On top of a servo drive's metal lid, a service plug opening and four status lights must be kept dry in water jets, yet the lights must be readable from a distance. Places are from the middle of this part. The plug opening is 12 x 6.5 mm, centred at (6, 4). Holes for light are 2.8 mm across at (-12.5, -2), (-12.5, -6.8), (8, -6.8) and (12.8, -6.8), and the lights lie on a board 7 mm below the lid's surface. One M3 thread at (-4, -2) is the only fixing. A ring of soft foam, 36 x 25 mm outside, 2.4 mm wide and 3 mm thick, sits in a 0.6 mm groove in the lid. Technicians take the part off often. 4,000 units a year carry one each.

It must be clear and survive dropping, so it is moulded in polycarbonate, 39 x 28 x 3.1 mm.

One screw off the middle has to press the whole ring. The seal's groove is 1.3 mm deep; with the lid's 0.6 mm it leaves 1.9 mm for 3 mm of foam, a squeeze of over a third, so some bending still leaves it shut. Inside the ring the plate is 2.8 mm thick, relieved by only 0.3 mm. Hollowed to the groove's depth it would be 1.8 mm, and nearly four times less stiff. Round the screw and along its rim it sits hard on the lid, which sets the squeeze. A recess under the head, 0.64 mm deep, takes a rubber sealing washer 5.8 mm across and 0.8 mm thick. The recess is 6.1 mm across and a plain M3 pan head 5.6 mm, so such a head would sink in and bear on nothing but rubber, which a firm turn crushes. The screw is therefore an M3 with a collar head 7.5 mm across, which lands on the plate 0.7 mm wide all round and stops the squeeze at the recess's depth.

Light pipes, 2.2 mm at the root, reach down through the holes and stop 2.1 mm above the board. A dome over each spreads the light sideways. A small notch in one edge lets a blade lift the part off its foam.

The part in build123d (millimetres):

```python
"""Port cover. Clear, with a light pipe and a dome over each status light."""

from build123d import *

CLEAR = {3: 3.4, 4: 4.5}  # clearance holes for M3 and M4
PORT = (39, 28, 3.1)
PORT_CORNER = 2.5
PORT_WALL = 1.3
PORT_ROOM = 1.3
PORT_SEAL_W = 2.4
PORT_SEAL_PLAY = 0.2
PORT_RELIEF = 0.3
PORT_SCREW = (-4, -2)
PORT_BOSS_D = 6.5
SEALING_WASHER, SEALING_GAP = (3.1, 5.8, 0.8), 0.64  # bore, outside, free thickness; sunk under the screw's collar head, which is 7.5 across and lands round the recess
LIGHTS = [(-12.5, -2), (-12.5, -6.8), (8, -6.8), (12.8, -6.8)]
DOME_D = 3.2
DOME_H = 1.1
PIPE_D = 2.2
PIPE_L = 6.2
LOW = (Align.CENTER, Align.CENTER, Align.MIN)
HIGH = (Align.CENTER, Align.CENTER, Align.MAX)


def at_z(z, spots):
    return [(x, y, z) for x, y in spots]


def port_seal_outline(play=0.0):
    """The port seal, or with play on both sides its groove."""
    length, width = (size - 2 * (PORT_WALL + PORT_SEAL_PLAY) for size in PORT[:2])
    with BuildSketch() as outline:
        RectangleRounded(length + 2 * play, width + 2 * play, 1.2 + play)
        RectangleRounded(length - 2 * (PORT_SEAL_W + play), width - 2 * (PORT_SEAL_W + play), 1 - play, mode=Mode.SUBTRACT)
    return outline.sketch


length, width, high = PORT
with BuildPart() as cover:
    with BuildSketch():
        RectangleRounded(length, width, PORT_CORNER)
    extrude(amount=high, taper=2)
    fillet(cover.edges().group_by(Axis.Z)[-1], 0.6)
    with BuildSketch():
        RectangleRounded(length - 2 * PORT_WALL - 1, width - 2 * PORT_WALL - 1, PORT_CORNER - PORT_WALL)
        with Locations(PORT_SCREW):
            Circle(PORT_BOSS_D / 2, mode=Mode.SUBTRACT)
    extrude(amount=PORT_RELIEF, mode=Mode.SUBTRACT)
    extrude(port_seal_outline(PORT_SEAL_PLAY), PORT_ROOM, dir=(0, 0, 1), mode=Mode.SUBTRACT)
    fillet(cover.edges().filter_by_position(Axis.Z, PORT_ROOM - 0.01, PORT_ROOM + 0.01).filter_by(lambda edge: edge.bounding_box().size.Z < 0.01), 0.3)
    with Locations(*at_z(PORT_ROOM, LIGHTS)):
        Cone(PIPE_D / 2 - 0.12, PIPE_D / 2, PIPE_L, align=HIGH)
    ball = (DOME_D**2 / 4 + DOME_H**2) / (2 * DOME_H)
    with BuildPart():
        with Locations(*at_z(high + DOME_H - ball, LIGHTS)):
            Sphere(ball)
        split(bisect_by=Plane.XY.offset(high))
    with Locations(PORT_SCREW):
        Cone(CLEAR[3] / 2 + 0.05, CLEAR[3] / 2 - 0.05, high, align=LOW, mode=Mode.SUBTRACT)
    with Locations((*PORT_SCREW, high)):
        Cylinder(SEALING_WASHER[1] / 2 + 0.15, SEALING_GAP, align=HIGH, mode=Mode.SUBTRACT)
    with Locations((0, -width / 2, 0)):  # a notch to lift it by
        Box(3, 1, 1, align=LOW, mode=Mode.SUBTRACT)

result = cover.part
```
